A welding robot and its two tables stand on one steel frame, which a forklift must be able to lift and carry. Design the piece that receives one fork. It is welded under two parallel frame tubes, each 80 mm wide, whose centre lines lie 215 mm either side of the frame's middle and whose undersides are 95 mm above the floor. Along one side of the piece, 7 mm away, a foot 60 mm high is welded under each tube as well. Forks are up to 110 mm wide and 40 mm thick and enter at right angles to the tubes. The unit weighs 695 kg, shared by two forks; allow double for jolts, so 7 kN on each. It is used in a workshop, and 600 are needed a year.

A fork needs a guided opening that also stops the frame from sliding off sideways. A closed tube does both, so I saw a length of 140 × 60 × 6 mm hollow section in S235. Inside it measures 128 × 48 mm, which leaves 18 mm beside the widest fork and 8 mm above the thickest. Along the forks only friction holds the frame, so it must be strapped to the truck's carriage before it is driven.

The length is 510 mm, from the outer face of one frame tube to the outer face of the other, so both crossings can be welded all along. That must be done before the feet go on, because no torch reaches into a gap of 7 mm. When lifted, the fork presses the upper wall straight against the frame tubes. Between their rounded corners these are flat for 56 mm. 7 kN over two areas of 110 × 56 mm is only 0.6 MPa, so the wall is there for knocks and welding, not for the lift. Hung under the tubes, the pocket ends 35 mm above the floor. Its ends stay open, so their edges are broken by 0.3 mm by hand.

The part in FreeCAD (millimetres):

```python
"""Fork pocket."""

import FreeCAD as App
import Part
from FreeCAD import Vector

EDGE_BREAK = 0.3  # dressed by hand, on sawn and laser-cut pieces that are too large for the tumbler


def rounded_box(length, width, height, radius):
    box = Part.makeBox(length, width, height, Vector(-length / 2, -width / 2, -height / 2))
    corners = [e for e in box.Edges if abs(e.CenterOfMass.x) < 0.01 and abs(e.Length - length) < 0.01
               and abs(e.Vertexes[0].X - e.Vertexes[1].X) > 0.01]
    return box.makeFillet(radius, corners)


def bar_piece(width, height, wall, length):
    """A sawn length of rectangular tube or bar, about the origin along x."""
    outside = rounded_box(length, width, height, 2 * wall)
    inside = rounded_box(length + 2 * wall, width - 2 * wall, height - 2 * wall, wall)
    return outside.cut(inside)


SPINE = 255
FORK_POCKET = (140, 60, 6, 2 * SPINE)

piece = bar_piece(*FORK_POCKET)
ends = [e for e in piece.Edges if abs(e.CenterOfMass.x) > SPINE - 0.01]
piece = piece.makeChamfer(EDGE_BREAK, ends)

result = piece
Part.show(result)
```
